The wrist body of a robot carries a tilting head and its two motors. Datum: tilt axis (y) crossing the forearm axis; x runs back to the forearm.

- Head: 94 wide at the axis, 121 wide from 77 out. It folds 125° from straight; its corner then reaches x = 112.
- Reducer, +y side: pilot 90, flange 115 seated at y = 57, twelve M4 on 102.
- Other side: seal and bearing, each 100 × 10, from y = −52 outward, in line with the pilot.
- Motors: 60 square, 116 long, crosswise at x = 158 and 222, on plates seated at y = 78 and −78. Belts run outside the plates, under covers.
- Forearm flange at x = 290: 142 across, pilot 86, eight M6 and a 5 mm dowel on 128.
- Underneath, round x = 196: four M5 on 40 × 40 for the user's valves, and a 6 mm hole for a pin of the gauge that sets the zeros.
- Finger access from above to the motors' upper plugs.
- Load: 300 N, 152 ahead of the axis.
- IP65, low weight. 300 a year.

A fork, a motor room and two belt pockets in one closed body call for cores. It is sand-cast in A356 on its side, with two cores and walls of about 7 to 9 mm round the motor room.

The motors lie side by side and point opposite ways. At 64 mm centres, 60 mm motors leave 4 mm between them. Each goes in through its own side, and the cover faces stand 184 mm apart.

The fork's slot is 125 mm wide and ends at x = 120, so the folded head clears it by 8 mm. Round the tilt axis, hubs reach inward to y = ±49, 2 mm from the head.

Both tilt bores must line up. The seal's shoulder is bored to 92 mm, wider than the 90 mm pilot, so one boring head finishes both in one set-up.

At the forearm flange, 300 N × 0.442 m = 133 N m loads the worst M6 with about 520 N. A 42 × 34 mm opening on top gives access to the upper plugs.

The part in build123d (millimetres):

```python
"""Wrist body. J5 is the tilt axis; J6 turns the tool and is driven through the head."""

import math
from functools import cache
from typing import NamedTuple
from build123d import *

STOCK, LIGHT_STOCK = 3, 2.5  # for machining, on iron and on aluminium castings
DRAFT = 1.2
LEAD_IN = 0.5
PITCH = {3: 0.5, 4: 0.7, 5: 0.8, 6: 1, 8: 1.25, 10: 1.5, 12: 1.75}
TAP_DRILL = {3: 2.5, 4: 3.3, 5: 4.2, 6: 5, 8: 6.8, 10: 8.5, 12: 10.2}
DOWEL_D, DOWEL_LENGTH, SMALL_DOWEL = 10, 24, (5, 12)
ZERO_PIN, ZERO_DEEP = 6, 7
J5_OD = 115
J5_BODY = 90
J5_CIRCLE = 102
BEARINGS = {"6816": (80, 100, 10), "6812": (60, 78, 10), "6004": (20, 42, 12), "6002": (15, 32, 9)}
BELT_PITCH = 5
SMALL_TEETH = 25
LARGE_TEETH = 40
J5_BELT_TEETH = 96
J6_BELT_TEETH = 114
MOTOR_PLATE_SCREWS = ((-22, 41), (-22, -41), (4, 41), (4, -41))
FOREARM_D = 142
TUBE_CIRCLE = 128
TUBE_PILOT = 86
WRIST_R, WRIST_ARC, WRIST_HALF, WRIST_REAR = 71, 206, 92, 290  # from J5
FORK_HALF, FORK_HUB_HALF, FORK_HUB_D, FORK_ROOT, WRIST_WALL = 62.5, 49, 132, 120, 7
WRIST_POCKET_R, WRIST_WEB, WRIST_PADS = 60, 69.5, 78
WRIST_SCREW_R = 65.5
HATCH, HATCH_AT, HATCH_SEAT, WRIST_PAD = (62, 54, 3), 196, 75, 79
J5_SEAT = 57
J5_SEAL_AT, J5_SEAL_LIP, SUPPORT_BOSS = 52, 92, 74  # the seal's shoulder and its bore, which lets the boring head through to the J5 pilot; the boss that holds seal and bearing
WAYS = {"+X": Vector(1, 0, 0), "-X": Vector(-1, 0, 0), "+Y": Vector(0, 1, 0), "-Y": Vector(0, -1, 0), "+Z": Vector(0, 0, 1), "-Z": Vector(0, 0, -1)}


def point(way, level, u=0, v=0):
    """The point at level along an axis; u and v are the other two coordinates, in the order x, y, z."""
    return Vector({"X": (level, u, v), "Y": (u, level, v), "Z": (u, v, level)}[way[-1]])


def across(way, level=0):
    return {"X": Plane.YZ.offset(level), "Y": Plane.XZ.offset(-level), "Z": Plane.XY.offset(level)}[way[-1]]


def facing(way, level, u=0, v=0, turn=0):
    """A place whose z looks along way, and whose x lies turn degrees from u toward v."""
    return Location(Plane(point(way, level, u, v), x_dir=point(way, 0, *polar(1, turn)), z_dir=WAYS[way]))


def polar(r, angle, centre=(0, 0)):
    return centre[0] + r * math.cos(math.radians(angle)), centre[1] + r * math.sin(math.radians(angle))


def ring(d, count, start=0, centre=(0, 0)):
    return [polar(d / 2, start + 360 * k / count, centre) for k in range(count)]


def corners(a, b, centre=(0, 0)):
    return [(centre[0] + i * a / 2, centre[1] + j * b / 2) for i, j in ((-1, -1), (1, -1), (1, 1), (-1, 1))]


def box(u0, u1, v0, v1, r):
    return [(u0 + r, v0 + r, r), (u1 - r, v0 + r, r), (u1 - r, v1 - r, r), (u0 + r, v1 - r, r)]


def square(a, b, r, centre=(0, 0)):
    return [(u, v, r) for u, v in corners(a - 2 * r, b - 2 * r, centre)]


def moved(circles, by=(0, 0), turn=0, grow=0):
    c, s = math.cos(math.radians(turn)), math.sin(math.radians(turn))
    return [(by[0] + u * c - v * s, by[1] + u * s + v * c, r + grow) for u, v, r in circles]


def outline(circles):
    """The face inside a band drawn anticlockwise round circles (u, v, r); a circle with r below 0 presses in from outside."""
    if len(circles) == 1:
        return Face(Wire.make_circle(circles[0][2], Plane.XY.shift_origin((*circles[0][:2], 0))))
    pairs = list(zip(circles, [*circles[1:], circles[0]]))
    normals = [math.degrees(math.atan2(b[1] - a[1], b[0] - a[0]) - math.acos((a[2] - b[2]) / math.dist(a[:2], b[:2]))) for a, b in pairs]
    edges = []
    for k, (a, b) in enumerate(pairs):
        turn = (normals[k] - normals[k - 1]) % 360 - 360 * (a[2] < 0)
        edges.append(Edge.make_three_point_arc(*(polar(a[2], normals[k - 1] + turn * f, a) for f in (0, 0.5, 1))))
        edges.append(Edge.make_line(polar(a[2], normals[k], a), polar(b[2], normals[k], b)))
    return Face(Wire(edges))


def slab(axis, circles, low, high, parting=None, rounds=(0, 0), draft=DRAFT):
    """An outline extruded along an axis; with a parting it tapers away from there. rounds: the edge radius at each end."""
    halves = []
    for end, sign, radius in ((low, "-", rounds[0]), (high, "+", rounds[1])):
        start, way = low if parting is None else parting, WAYS[sign + axis]
        if end != start:
            face = across(axis, start) * outline(circles)
            face = face if face.normal_at().dot(way) > 0 else -face
            half = Solid.extrude(face, way * abs(end - start)) if parting is None else Solid.extrude_taper(face, way * abs(end - start), draft)
            halves.append(half.fillet(radius, half.faces().sort_by(Axis((0, 0, 0), way))[-1].edges()) if radius else half)
    return halves[0].fuse(halves[1]) if len(halves) == 2 else halves[0]


def profile(points):
    """A half section in the plane XZ, through (radius, height); a third number rounds that corner."""
    face = Face(Wire.make_polygon([(p[0], 0, p[1]) for p in points]))
    for p in points:
        if len(p) == 3:
            face = face.fillet_2d(p[2], [face.vertices().sort_by_distance((p[0], 0, p[1]))[0]])
    return face


def round_body(points, at=Location()):
    return at * Solid.revolve(profile(points), 360, Axis.Z)


def rod(axis, d, low, high, u=0, v=0):
    return Solid.make_cylinder(d / 2, high - low, Plane(facing("+" + axis, low, u, v)))


def block(x0, x1, y0, y1, z0, z1):
    return Solid.make_box(x1 - x0, y1 - y0, z1 - z0, Plane((x0, y0, z0)))


class Holes(NamedTuple):
    """Holes that open toward way at level. kind: "drill", "flat" (a counterbore or spot face), "ream" or "tap" (d is the thread).
    above: how far the tool also clears over level; drilled: the depth of a tap's core hole, if it isn't the usual one."""
    name: str
    kind: str
    way: str
    level: float
    at: list
    d: float
    depth: float
    above: float = 0
    drilled: float = 0
    pitch: float = 0

    @property
    def thread_pitch(self):
        return self.pitch or PITCH[self.d]

    @property
    def core_d(self):
        return self.d - self.pitch if self.pitch else TAP_DRILL[self.d]

    @property
    def core_depth(self):
        return self.drilled or self.depth + math.ceil(2.5 * self.thread_pitch)

    def solids(self):
        r, steps = self.d / 2, []
        if self.kind == "tap":
            steps = [(self.core_d / 2, -self.depth), (self.core_d / 2, -self.core_depth)]
        last = steps[-1] if steps else (r, -self.depth)
        tip = last[1] - (self.kind != "flat") * last[0] * math.tan(math.radians(20))
        tool = round_body([(0, self.above), (r, self.above), (r, -self.depth), *steps, (0, tip)])
        return [facing(self.way, self.level, *p) * tool for p in self.at]


class Seat(NamedTuple):
    """A milled floor at level that looks toward way, cleared for high above it inside an outline.
    kind: "face" (open all round), "pocket" or "fit" (an H7 bore); mouth: the height of its lead-in above the floor."""
    name: str
    kind: str
    way: str
    level: float
    shape: list
    high: float
    mouth: float = 0

    def solids(self):
        if self.mouth:
            u, v, r = self.shape[0]
            wall = [(r, 0), (r, self.mouth - LEAD_IN), (r + 2 * LEAD_IN, self.mouth + LEAD_IN)]
            return [round_body([(0, 0), *wall, (0, self.mouth + LEAD_IN)], facing(self.way, self.level, u, v))]
        ends = sorted((self.level, self.level + self.high * (1 if self.way[0] == "+" else -1)))
        return [slab(self.way[1], self.shape, *ends)]


def disc(d, centre=(0, 0)):
    return [(*centre, d / 2)]


def bore(name, way, level, d, deep, centre=(0, 0)):
    """An H7 bore with a lead-in; level is its floor."""
    return Seat(name, "fit", way, level, disc(d, centre), deep, deep)


def machine(features):
    """Takes seats and holes out of the part that is being built, one feature after the other."""
    for feature in features:
        add(feature.solids(), mode=Mode.SUBTRACT)


def stadium(r):
    return [(0, 0, r), (WRIST_ARC, 0, r)]


@cache
def wrist_skin():
    side = WRIST_HALF + LIGHT_STOCK
    with BuildPart() as wrist:
        add(slab("Y", stadium(WRIST_R + 2), -side, side, 0))
        add(round_body([(0, WRIST_ARC), (FOREARM_D / 2 - 2, WRIST_ARC), (FOREARM_D / 2, WRIST_ARC + 40), (FOREARM_D / 2, WRIST_REAR + LIGHT_STOCK), (0, WRIST_REAR + LIGHT_STOCK + 3)], facing("+X", 0)))
        add(slab("Y", box(HATCH_AT - HATCH[0] / 2 - 1, HATCH_AT + HATCH[0] / 2 + 1, 60, HATCH_SEAT + LIGHT_STOCK + 0.5, 2), -HATCH[1] / 2 - 1, HATCH[1] / 2 + 1, 0))
        add(slab("Y", box(HATCH_AT - HATCH[0] / 2 - 1, HATCH_AT + HATCH[0] / 2 + 1, -WRIST_PAD, -60, 2), -32, 32, 0))  # pad for the user's valves
    return wrist.part


@cache
def fork_slot():
    with BuildPart() as slot:
        add(slab("Z", box(-110, FORK_ROOT, -FORK_HALF, FORK_HALF, 10), -105, 105))
        for way in ("+Y", "-Y"):  # hubs of the two cheeks
            add(round_body([(0, FORK_HUB_HALF), (FORK_HUB_D / 2 - 2, FORK_HUB_HALF, 3), (FORK_HUB_D / 2 + 1, FORK_HALF + 1), (0, FORK_HALF + 1)], facing(way, 0)), mode=Mode.SUBTRACT)
    return slot.part


def dowel_hole(way, level, at, size=(DOWEL_D, DOWEL_LENGTH)):
    return Holes("dowel", "ream", way, level, [at], size[0], size[1] / 2 + 1)


def zero_hole(way, level, at, deep=ZERO_DEEP):
    return Holes("zero pin", "ream", way, level, [at], ZERO_PIN, deep, 1)


def pitch_radius(teeth):
    return teeth * BELT_PITCH / (2 * math.pi)


@cache
def centres(belt_teeth, driven):
    """The distance between the axes at which a belt is taut."""
    r1, r2, c = pitch_radius(SMALL_TEETH), pitch_radius(driven), 100
    for _ in range(30):
        a = math.asin((r1 - r2) / c)
        c += (belt_teeth * BELT_PITCH - 2 * c * math.cos(a) - r1 * (math.pi + 2 * a) - r2 * (math.pi - 2 * a)) / 2
    return c


J5_BELT = (J5_BELT_TEETH, LARGE_TEETH)
J6_BELT = (J6_BELT_TEETH, SMALL_TEETH)
MOTOR_PLATE_TOP = 31
MOTOR_PLATE_SHAPE = [(-25, -43, 6), (10, -43, 6), (MOTOR_PLATE_TOP - 5, -26, 5), (MOTOR_PLATE_TOP - 5, 26, 5), (10, 43, 6), (-25, 43, 6)]
TUBE_SCREWS = ring(TUBE_CIRCLE, 8)
SPIGOT = 4
TUBE_DOWEL = polar(TUBE_CIRCLE / 2, 67.5)
J5_MOTOR, J6_MOTOR = (centres(*J5_BELT), 0), (centres(*J6_BELT), 0)
WRIST_SCREWS = [(-WRIST_SCREW_R, 0), (WRIST_ARC / 2, WRIST_SCREW_R), (WRIST_ARC / 2, -WRIST_SCREW_R), *(polar(WRIST_SCREW_R, a, (WRIST_ARC, 0)) for a in (-50, 0, 50))]
HATCH_SCREWS = corners(HATCH[0] - 10, HATCH[1] - 10)
J5_UNIT_SCREWS = ring(J5_CIRCLE, 12)
SUPPORT = BEARINGS["6816"]
WRIST_CUTS = [
    *[cut for way, sign, motor in (("+Y", 1, J5_MOTOR), ("-Y", -1, J6_MOTOR)) for cut in (
        Seat("seat of a cover", "face", way, sign * WRIST_HALF, stadium(WRIST_R + 4), 2 * STOCK),
        Seat("seat of a motor plate", "pocket", way, sign * WRIST_PADS, moved(MOTOR_PLATE_SHAPE, motor, grow=2.5), 2 * STOCK),
        Holes("cover screws", "tap", way, sign * WRIST_HALF, WRIST_SCREWS, 4, 11),
        Holes("motor plate screws", "tap", way, sign * WRIST_PADS, [(u + motor[0], v) for u, v in MOTOR_PLATE_SCREWS], 5, 9))],
    Seat("seat of the J5 unit", "pocket", "+Y", J5_SEAT, disc(J5_OD + 2), WRIST_WEB + 1 - J5_SEAT),
    bore("pilot of the J5 unit", "+Y", FORK_HUB_HALF - 1, J5_BODY, J5_SEAT - FORK_HUB_HALF + 1),
    Holes("J5 unit screws", "tap", "+Y", J5_SEAT, J5_UNIT_SCREWS, 4, 10),
    bore("seal and support bearing", "-Y", -J5_SEAL_AT, SUPPORT[1], SUPPORT_BOSS - J5_SEAL_AT),  # the outer ring floats in it: the J5 unit alone locates the head along its axis
    Seat("shoulder of the seal", "pocket", "-Y", 1 - FORK_HUB_HALF, disc(J5_SEAL_LIP), 8),
    Seat("rear face", "face", "+X", WRIST_REAR, disc(FOREARM_D + 4), 3 * STOCK),
    bore("pilot of the tube", "+X", WRIST_REAR - SPIGOT - 0.5, TUBE_PILOT, SPIGOT + 0.5),
    Holes("tube screws", "tap", "+X", WRIST_REAR, TUBE_SCREWS, 6, 12.5),
    dowel_hole("+X", WRIST_REAR, TUBE_DOWEL, SMALL_DOWEL),
    Seat("seat of the hatch", "face", "+Z", HATCH_SEAT, square(HATCH[0] + 6, HATCH[1] + 6, 4, (HATCH_AT, 0)), 2 * STOCK),
    Seat("opening of the hatch", "pocket", "+Z", WRIST_R - WRIST_WALL - 1, square(HATCH[0] - 20, HATCH[1] - 20, 8.5, (HATCH_AT, 0)), 20),
    Holes("holes for the user's valves", "tap", "-Z", 0.4 - WRIST_PAD, corners(40, 40, (HATCH_AT, 0)), 5, 8, 1),
    zero_hole("-Z", -WRIST_PAD, (HATCH_AT, 0)),
    Holes("hatch screws", "tap", "+Z", HATCH_SEAT, [(u + HATCH_AT, v) for u, v in HATCH_SCREWS], 4, 7.2, 0, 8.6),
]


@cache
def wrist_rooms():
    """The motor room with the belt pockets on both sides, and the fork's slot with the bores of J5."""
    inner, front = WRIST_R - WRIST_WALL, FORK_ROOT + 7.5
    with BuildPart() as first:
        add(slab("Y", [(front + 6, 6 - inner, 6), (WRIST_ARC, 0, inner), (front + 6, inner - 6, 6)], -FORK_HALF, FORK_HALF, rounds=(4, 4)))
        add(round_body([(0, WRIST_ARC), (56, WRIST_ARC), (56, WRIST_REAR - 23, 6), (TUBE_PILOT / 2 - STOCK, WRIST_REAR - 21), (TUBE_PILOT / 2 - STOCK, WRIST_REAR + 35), (0, WRIST_REAR + 37)], facing("+X", 0)))
        for sign, motor in ((1, J5_MOTOR), (-1, J6_MOTOR)):
            pocket = slab("Y", stadium(WRIST_POCKET_R), *sorted((sign * WRIST_WEB, sign * (WRIST_HALF + 25))))
            pad = slab("Y", moved(MOTOR_PLATE_SHAPE, motor, grow=1), *sorted((sign * 60, sign * (WRIST_PADS + LIGHT_STOCK))))
            boss = [rod("Y", 2 * WRIST_POCKET_R + 6, -SUPPORT_BOSS, -60)] * (sign < 0)
            add(pocket - [pad - block(0, WRIST_REAR, -99, 99, -33.5, 33.5), *boss])
            add(slab("Y", box(front + 0.2, J6_MOTOR[0] + 33, -33, 33, 5), *sorted((sign * 40, sign * 100))))  # window for the motors
    with BuildPart() as second:
        add(fork_slot())
        add(round_body([(0, -80), (SUPPORT[1] / 2 - LIGHT_STOCK, -80), (SUPPORT[1] / 2 - LIGHT_STOCK, -J5_SEAL_AT - LIGHT_STOCK), (J5_SEAL_LIP / 2 - LIGHT_STOCK, -J5_SEAL_AT - LIGHT_STOCK), (J5_SEAL_LIP / 2 - LIGHT_STOCK, -10), (J5_BODY / 2 - LIGHT_STOCK, 0),
                        (J5_BODY / 2 - LIGHT_STOCK, J5_SEAT + LIGHT_STOCK), (J5_OD / 2 - 1.5, J5_SEAT + LIGHT_STOCK), (J5_OD / 2 - 1.5, 80), (0, 80)], facing("+Y", 0)))
    return first.part, second.part


outer = wrist_skin()
rooms = wrist_rooms()
cuts = WRIST_CUTS

with BuildPart() as piece:
    add(outer)
    for room in rooms:
        add(room, mode=Mode.SUBTRACT)
    machine(cuts)

result = piece.part
```
